Two controls on a firebox door, a latch and an air shutter, are worked by hand while the fire burns. Each has a black phenolic ball, 32 mm across, with a flat face and a blind M8 thread 14.5 mm deep. Your part holds the ball away from the hot metal.

Its foot is welded into a 5 mm mild steel plate: on the shutter into a round hole of 10.2 mm, on the latch into a notch 10.2 mm wide and 10 mm deep. One design should serve both, which makes 80 a year.

A gloved hand needs at least 50 mm between plate and ball. The foot-to-ball distance should stay under 100 mm, so that the control doesn't catch on clothing. Allow a 100 N sideways push on the ball. Rain and wood smoke reach it.

Heat travelling to the phenolic ball is the main worry, so the stem is stainless 304. It conducts about a third as well as mild steel, and it doesn't rust.

It is a plain 10 mm bar, which fits both seats with 0.2 mm of play. The ball's flat sits 75 mm from the foot. With 10 mm let into the latch, 65 mm is still free for the glove. A 100 N push at the ball's centre, 88 mm out, bends the foot by 8,800 N·mm, or 90 MPa.

The outer end is turned down and threaded M8. A groove 3 mm wide and 6.2 mm across next to the shoulder lets the thread run out, so the ball seats flat on the shoulder. The threaded end is 13 mm long in all, 1.5 mm short of the bottom of the ball's hole. How warm the ball gets still has to be tested.

The part in CadQuery (millimetres):

```python
"""Knob stem. Stainless conducts little, and holds the knob away from the hot door."""

import cadquery as cq

CHAMFER = 0.5  # half the chamfer at the thread's end
KNOB_M = 8
KNOB_STEM_D = 10
KNOB_STEM_L = 75
KNOB_THREAD_L = 13
RELIEF_D = 6.2
RELIEF_W = 3

result = (
    cq.Workplane("XY")
    .circle(KNOB_STEM_D / 2)
    .extrude(KNOB_STEM_L)
    .faces(">Z")
    .workplane()
    .circle(RELIEF_D / 2)
    .extrude(RELIEF_W)
    .faces(">Z")
    .workplane()
    .circle(KNOB_M / 2)
    .extrude(KNOB_THREAD_L - RELIEF_W)  # M8
    .faces(">Z")
    .edges()
    .chamfer(2 * CHAMFER)
)
```
